The carriage of a depth gauge's display head runs on a steel beam and carries the probe. x runs from the head's front end, y from the centre line.

- Beam: 15.5 x 3.2 mm, edges chamfered 0.3 mm. Its 12.5 mm wide scale stands 0.55 mm above its front.
- A circuit board rests on the carriage's front, 0.25 mm above the scale.
- On the +y edge a bowed strip, 34 x 3 x 0.61 mm, 0.87 mm deep over its bow, is pressed by M2 screws at x 15.3, 29.3 and 43.3. The middle one locks with 375 N.
- Probe tail, 0.64 mm thick, on the carriage's floor, in a groove 4.8 mm wide and 1.8 mm deep along the middle of the beam's back: M1.6 x 2.5 screws, heads 2.8 x 0.8 mm, at x 7.5 and 32.5, y 0.
- Shell screws, 1.7 mm with heads 3.2 x 1.4 mm, from behind: (5.5, ±10.5), (35.5, -10.5), (57.5, 10.5).
- Board screw heads, 2.7 x 1.15 mm: (22.4, ±10.6), (39, 10.6).
- Stops, 100 N: foot at x -0.7; a 3.5 mm screw head on the beam's back, y -5, at x 60.
- Shell inside: 26.5 mm wide to x 62, narrowing to 15 mm at x 65.6.
- 10,000 a year, outdoors.

Sliding wear and a 375 N lock call for hard steel: 420 stainless, cut from plate, milled, tapped, hardened and ground. The T-slot is open at both ends so that a wheel can pass through.

The slot is 3.25 mm high, which gives the beam 0.05 mm of play. Lips 0.75 mm thick then put the board 0.25 mm above the scale. Beside the beam 0.95 mm is left for the bowed strip. The opposite wall is cut back 0.2 mm in its middle, so the beam bears on two pads about 15 mm long, one on either side of the strip's push.

The +y wall is 4 mm thick, twice the diameter of its M2 threads. The floor is 2.2 mm, and the probe screws enter it by 1.86 mm, so their points stay inside. Counterbores sink the shell screws' heads, pockets clear the board screws, and a notch in the floor ends at x 60 to meet the stop.

The model, in OpenSCAD:

```openscad
// Slider.

$fn = 96;
eps = 0.01;

BEAM_W = 15.5;
BEAM_T = 3.2;
STOP_AT = [110, -5];
M2 = 2;
M16 = 1.6;
TAIL_HOLES = [55.5, 80.5];
TIP_TO_HEAD = 48;
SLIDER_W = 25.4;
SLIDER_NOSE = -0.7;
SLIDER_END = 65.4;
SLIDER_T = 6.2;
SLIDER_FLOOR = 2.2;
SLIDER_CORNER = [3.2, 5.5];
NOSE_R = 1;
SLOT_H = 3.25;
MOUTH_W = 13.2;
GIB_WALL = 8.7;
RELIEF = [16, 49];
RELIEF_D = 0.2;
RELIEF_R = 6;
NOTCH_X = 60;
NOTCH_W = 5;
HOUSING_SCREWS = [[5.5, 10.5], [5.5, -10.5], [35.5, -10.5], [57.5, 10.5]];
BOARD_SCREWS = [[22.4, 10.6], [22.4, -10.6], [39, 10.6]];
HOUSING_CLEAR = 2;
HOUSING_BORE = [3.5, 1.6];
BOARD_BORE = [3.1, 1.4];
LOCK_X = 29.3;
GIB_SPAN = 28;
FLOOR_Z = SLIDER_FLOOR - SLIDER_T;
LOCK_Z = FLOOR_Z + BEAM_T / 2;
GIB_SCREWS = [LOCK_X - GIB_SPAN / 2, LOCK_X + GIB_SPAN / 2];
PROBE_SCREWS = [for (x = TAIL_HOLES) [x - TIP_TO_HEAD, 0]];

module slider_outline() {
    hull() {
        for (s = [-1, 1])
            translate([SLIDER_NOSE + NOSE_R, s * (SLIDER_W / 2 - NOSE_R)])
                circle(r = NOSE_R);
        polygon([
            [SLIDER_END - SLIDER_CORNER[0], -SLIDER_W / 2],
            [SLIDER_END, -SLIDER_W / 2 + SLIDER_CORNER[1]],
            [SLIDER_END, SLIDER_W / 2 - SLIDER_CORNER[1]],
            [SLIDER_END - SLIDER_CORNER[0], SLIDER_W / 2]
        ]);
    }
}

// centred slot, length measured over the round ends
module slot(length, d) {
    hull()
        for (s = [-1, 1])
            translate([s * (length - d) / 2, 0])
                circle(d = d);
}

// T-slot, cut back between the two pads
module t_slot() {
    translate([SLIDER_NOSE - eps, -BEAM_W / 2, FLOOR_Z])
        cube([SLIDER_END - SLIDER_NOSE + 2 * eps, GIB_WALL + BEAM_W / 2, SLOT_H]);
    translate([(RELIEF[0] + RELIEF[1]) / 2, RELIEF_R - BEAM_W / 2 - RELIEF_D, FLOOR_Z])
        linear_extrude(SLOT_H)
            slot(RELIEF[1] - RELIEF[0] + 2 * RELIEF_R, 2 * RELIEF_R);
}

module mouth() {
    translate([SLIDER_NOSE - eps, -MOUTH_W / 2, FLOOR_Z])
        cube([SLIDER_END - SLIDER_NOSE + 2 * eps, MOUTH_W, -FLOOR_Z + eps]);
}

// notch that meets the stop screw
module notch() {
    translate([SLIDER_END, STOP_AT[1], -SLIDER_T - eps])
        linear_extrude(SLIDER_FLOOR + 2 * eps)
            slot(2 * (SLIDER_END - NOTCH_X), NOTCH_W);
}

// clearance hole, counterbored from the underside
module housing_hole() {
    translate([0, 0, -SLIDER_T - eps]) {
        cylinder(d = HOUSING_CLEAR, h = SLIDER_T + 2 * eps);
        cylinder(d = HOUSING_BORE[0], h = HOUSING_BORE[1] + eps);
    }
}

module side_screws() {
    for (x = concat([LOCK_X], GIB_SCREWS))
        translate([x, 0, LOCK_Z])
            rotate([-90, 0, 0])
                cylinder(d = M2, h = SLIDER_W);
}

module slider() {
    difference() {
        translate([0, 0, -SLIDER_T])
            linear_extrude(SLIDER_T)
                slider_outline();

        t_slot();
        mouth();
        notch();

        for (p = HOUSING_SCREWS)
            translate(p)
                housing_hole();
        for (p = BOARD_SCREWS)
            translate([p[0], p[1], -BOARD_BORE[1]])
                cylinder(d = BOARD_BORE[0], h = BOARD_BORE[1] + eps);
        for (p = PROBE_SCREWS)
            translate([p[0], p[1], -SLIDER_T - eps])
                cylinder(d = M16, h = SLIDER_T + 2 * eps);

        side_screws();
    }
}

slider();
```
